Guide for a 24.96 mm ram, stroke 15, 400 a year, some swarf. Zero: foot, on the axis.

- Below: 36.96 spigot, 5 high; four M5 screws on a 40 square, entering 8; 3 mm dowel at x 13, y 21.3, entering 3.5.
- To house: two bushes 25 × 28 × 11.5 with 35 × 1.5 flanges; wiper 25 × 37 × 4 on top.
- The ram's key, on +y: neck 6.9; head 11.94 wide, 15 tall, 16.5 to 24 from the axis. Its centre travels from 21.5 to 36.5. The ram's surface is broken 4.9 above and below it and must not enter a bush. Side force 400 N.
- Key's cover: 30 × 40 × 1.52, corners R7, centred at 29, M3 screws at x ±10.
- Bracket faces 26 from the axis: −y, M6 at x ±15.5; −x, 6 mm dowels at y 0; both at heights 14 and 45.
- The ram's flange comes down to 60.5.

Both bushes must line up, so one 28 mm bore runs right through and is cut in the same set-up as the spigot's recess. I mill the housing from square 6061-T6 bar, which keeps it light, and make it 52 square and 57 high, 3.5 under the flange.

Each end has a 37 mm recess. The lower, 6.6 deep, takes the spigot, a bush flange and 0.1 of air. The upper, 5.5 deep, takes wiper and flange. The bushes then end at 16.6 and 41.5, at the edges of the band that the ram's broken surface sweeps.

The key's way is 12 wide and 34 long, with 2 mm spare at each end. Hard anodising gives it a wearing surface and closes it by 0.025, leaving 0.035 of play. A 9.5 slot passes the neck. The cover lies in a 1.6 recess. A 3.2 by 12 slot in front is a sight window and vent.

The part in FreeCAD (millimetres):

```python
"""Guide housing."""

import math
import FreeCAD as App
import Part
from FreeCAD import Vector

SIDE = 52  # cylinder, plate and housing share this square
EDGE = 0.4  # broken edges
LEAD = 0.5  # lead-in of bores and spigots
SMALL_LEAD = 0.3  # the same at dowel seats and the mouth of the key's way
BURR = 0.2  # mouths of the M3 threads under the key's cover
BOLT_SQUARE = 40  # mounting holes of a 40 mm compact cylinder
BOLT_D = 5
BOLT_PITCH = 0.8
DOWEL_AT = (13, 21.3)
DOWEL_SLIP = 3.02
DOWEL_DEPTH = 4.5
RUN_OUT = 2  # pitches drilled below a blind thread
REAM_STOCK, REAM_RUN_OUT = 0.2, 0.6  # what a reamer takes, and the drilled depth below it
POINT = 140  # drill point
SPIGOT_D, SPIGOT_H = 37, 5
HOUSING_H = 57
PATTERN, PATTERN_Z = 31, 29.5  # pitch and middle of the side holes
MOUNT_D, MOUNT_PITCH, MOUNT_THREAD = 6, 1, 12
SIDE_DOWEL_D, SIDE_DOWEL_DEPTH = 6, 8  # H7, for ISO 8734 dowels
WINDOW_W, WINDOW_L = 3.2, 12
BOLT_THREAD = 9.5
BUSH_OD = 28
BUSH_WALL = 1.5
BUSH_LEAD = BUSH_WALL  # clears the bend under a bush's flange
WIPER_H = 4
LOWER_RECESS, UPPER_RECESS = SPIGOT_H + BUSH_WALL + 0.1, WIPER_H + BUSH_WALL
WAY_Z = 29  # midway between the bushes
WAY_W, WAY_L, WAY_R, WAY_FLOOR = 12, 34, 3.5, 16  # H7 across; the floor's distance from the axis
NECK_SLOT_W, NECK_SLOT_L = 9.5, 25  # from the way into the bore; the key's neck stays 1.4 from each bush
LID_W = 30
LID_L = 40
LID_R = 7
LID_RECESS, LID_GAP = 1.6, 0.2
LID_SCREW_D = 3
LID_SCREW_PITCH = 0.5
LID_THREAD = 6
LID_SCREWS_APART = 20
BOLTS = [(i * BOLT_SQUARE / 2, j * BOLT_SQUARE / 2) for i, j in ((1, 1), (-1, 1), (-1, -1), (1, -1))]
ROWS = (PATTERN_Z - PATTERN / 2, PATTERN_Z + PATTERN / 2)
MOUNTS = [(i * PATTERN / 2, z) for z in ROWS for i in (-1, 1)]
LID_SCREWS = [(i * LID_SCREWS_APART / 2, 0) for i in (-1, 1)]


def turned(outline):
    """A round piece, from the (diameter, z) corners of its half section."""
    points = [Vector(d / 2, 0, z) for d, z in outline]
    section = Part.Face(Part.makePolygon(points + points[:1]))
    return section.revolve(Vector(0, 0, 0), Vector(0, 0, 1), 360)


def point(d):
    return d / 2 / math.tan(math.radians(POINT / 2))


def blind_hole(d, depth, drill, drilled, mouth=EDGE):
    """A tapped or reamed hole down from z = 0, with its countersink and the drill's run-out."""
    return turned([(0, 0), (d + 2 * mouth, 0), (d, -mouth), (d, -depth), (drill, -depth), (drill, -drilled), (0, -drilled - point(drill))])


def tapped_hole(d, pitch, depth, mouth=EDGE):
    return blind_hole(d, depth, round(d - pitch, 1), depth + RUN_OUT * pitch, mouth)


def reamed_hole(d, depth):
    return blind_hole(d, depth, round(d - REAM_STOCK, 1), depth + REAM_RUN_OUT, SMALL_LEAD)


def placed(shape, position, axis, angle):
    """A copy of the shape, turned about an axis through its origin and moved to the position."""
    copy = shape.copy()
    copy.Placement = App.Placement(position, App.Rotation(axis, angle))
    return copy


def upright_slot(length, width, y, z, depth):
    """A slot along z, centred on x = 0 and z, from y towards +y."""
    r = width / 2
    low, high = z - length / 2 + r, z + length / 2 - r
    a, b = Vector(r, y, low), Vector(r, y, high)
    c, d = Vector(-r, y, high), Vector(-r, y, low)
    outline = [
        Part.LineSegment(a, b),
        Part.Arc(b, Vector(0, y, high + r), c),
        Part.LineSegment(c, d),
        Part.Arc(d, Vector(0, y, low - r), a),
    ]
    return Part.Face(Part.Wire([e.toShape() for e in outline])).extrude(Vector(0, depth, 0))


def back_pocket(width, length, radius, depth):
    """A pocket with round corners, into the back of the housing at the way's height."""
    box = Part.makeBox(width, depth, length, Vector(-width / 2, SIDE / 2 - depth, WAY_Z - length / 2))
    return box.makeFillet(radius, [e for e in box.Edges if e.BoundBox.YLength > depth / 2])


lower = [(SPIGOT_D + 2 * LEAD, 0), (SPIGOT_D, LEAD), (SPIGOT_D, LOWER_RECESS), (BUSH_OD + 2 * BUSH_LEAD, LOWER_RECESS), (BUSH_OD, LOWER_RECESS + BUSH_LEAD)]
upper = [(BUSH_OD, UPPER_RECESS + BUSH_LEAD), (BUSH_OD + 2 * BUSH_LEAD, UPPER_RECESS), (SPIGOT_D, UPPER_RECESS), (SPIGOT_D, LEAD), (SPIGOT_D + 2 * LEAD, 0)]
bore = turned([(0, 0), *lower, *[(d, HOUSING_H - z) for d, z in upper], (0, HOUSING_H)])
mount, side_dowel = tapped_hole(MOUNT_D, MOUNT_PITCH, MOUNT_THREAD), reamed_hole(SIDE_DOWEL_D, SIDE_DOWEL_DEPTH)
bolt, dowel_seat = tapped_hole(BOLT_D, BOLT_PITCH, BOLT_THREAD), reamed_hole(DOWEL_SLIP, DOWEL_DEPTH)
lid_thread = tapped_hole(LID_SCREW_D, LID_SCREW_PITCH, LID_THREAD, BURR)
X, Y = Vector(1, 0, 0), Vector(0, 1, 0)

housing = Part.makeBox(SIDE, SIDE, HOUSING_H, Vector(-SIDE / 2, -SIDE / 2, 0))
housing = housing.makeChamfer(EDGE, [e for e in housing.Edges if e.BoundBox.ZLength > HOUSING_H / 2])
housing = housing.makeChamfer(EDGE, [e for e in housing.Edges if e.BoundBox.ZLength < HOUSING_H / 2])
housing = housing.cut(bore)
for x, z in MOUNTS:
    housing = housing.cut(placed(mount, Vector(x, -SIDE / 2, z), X, 90))
# sight window and vent
housing = housing.cut(upright_slot(WINDOW_L, WINDOW_W, -SIDE / 2, PATTERN_Z, SIDE / 2))
for z in ROWS:
    housing = housing.cut(placed(side_dowel, Vector(-SIDE / 2, 0, z), Y, -90))

# the key's way, with its cover's recess and threads
housing = housing.cut(back_pocket(LID_W + 2 * LID_GAP, LID_L + 2 * LID_GAP, LID_R + LID_GAP, LID_RECESS))
housing = housing.cut(back_pocket(WAY_W, WAY_L, WAY_R, SIDE / 2 - WAY_FLOOR))
way_mouth = [
    e for e in housing.Edges
    if abs(e.CenterOfMass.y - (SIDE / 2 - LID_RECESS)) < 0.01
    and abs(e.CenterOfMass.x) < WAY_W / 2 + 0.01
    and abs(e.CenterOfMass.z - WAY_Z) < WAY_L / 2 + 0.01
]
housing = housing.makeChamfer(SMALL_LEAD, way_mouth)
housing = housing.cut(upright_slot(NECK_SLOT_L, NECK_SLOT_W, 0, WAY_Z, SIDE / 2))
for x, z in LID_SCREWS:
    housing = housing.cut(placed(lid_thread, Vector(x, SIDE / 2 - LID_RECESS, WAY_Z + z), X, -90))

for x, y in BOLTS:
    housing = housing.cut(placed(bolt, Vector(x, y, 0), X, 180))
housing = housing.cut(placed(dowel_seat, Vector(*DOWEL_AT, 0), X, 180))

result = housing
Part.show(result)
```
